- Covers a ring of green lamps on a sports robot, so that people on every side see it is live.
- Datum: the ring's axis; z = 0 on the rim of the lamp carrier.
- Lamps: 32, on a 134.8 mm radius, domes up to z = 6.7.
- Carrier: outer rim at 143 mm radius. Inward, a flat land at z = 0 runs to a raised seat of 106 mm radius. Four M3 screws pass through the land at 113 mm radius, 90° apart.
- A lift-off cone stands above: its base is at z = 9 and reaches out to 118 mm radius.
- Balls land on it, and hands brush it when the cone is put back.
- Halls and dry courts; 100 a year.

Light has to leave sideways and upwards, and balls will strike the ring, so it is a clear channel in polycarbonate, which bends where acrylic would crack.

The channel spans 127 to 143 mm radius and is 9 mm high with 1.5 mm walls. That leaves 0.8 mm above the domes. Both upper edges are rounded to 5 mm for balls and hands.

A flange 1.5 mm thick runs inward to 107 mm radius, 1 mm short of the raised seat. Its four 3.4 mm holes lie under the cone's base, so the screws are hidden in use and easy to reach with the cone off. Button heads end near z = 3.2, well below the cone.

A hundred rings don't justify a mould, so they are routed from sheet: the channel from below, then flange and crown from above. The channel is 13 mm wide and open, and its 4 mm inner corners suit a ball-nosed cutter.

CAD program (OpenSCAD, mm):

```openscad
// Ring diffuser.

$fn = 360;

RING_R = 143;
RING_SCREW_R = 113;
DIFFUSER_IN = 127;
DIFFUSER_H = 9;
DIFFUSER_ROUND = 5;
DIFFUSER_WALL = 1.5;
DIFFUSER_FLANGE = 107;
CLEAR = 3.4;  // M3

w = DIFFUSER_WALL;
eps = 0.01;

// Rectangle from x0, y0 to x1, y1 with its two top corners rounded.
module round_top(x0, x1, y0, y1, r) {
    step = 3.75;
    polygon([
        [x0, y0],
        for (a = [180:-step:90]) [x0 + r + r * cos(a), y1 - r + r * sin(a)],
        for (a = [90:-step:0]) [x1 - r + r * cos(a), y1 - r + r * sin(a)],
        [x1, y0]
    ]);
}

module profile() {
    difference() {
        union() {
            round_top(DIFFUSER_IN, RING_R, 0, DIFFUSER_H, DIFFUSER_ROUND);
            translate([DIFFUSER_FLANGE, 0])
                square([DIFFUSER_IN + w - DIFFUSER_FLANGE, w]);
        }
        round_top(DIFFUSER_IN + w, RING_R - w, -eps, DIFFUSER_H - w, DIFFUSER_ROUND - 1);
    }
}

difference() {
    rotate_extrude() profile();
    for (k = [0:3])
        rotate([0, 0, 90 * k])
            translate([RING_SCREW_R, 0, -eps])
                cylinder(d = CLEAR, h = w + 2 * eps, $fn = 96);
}
```
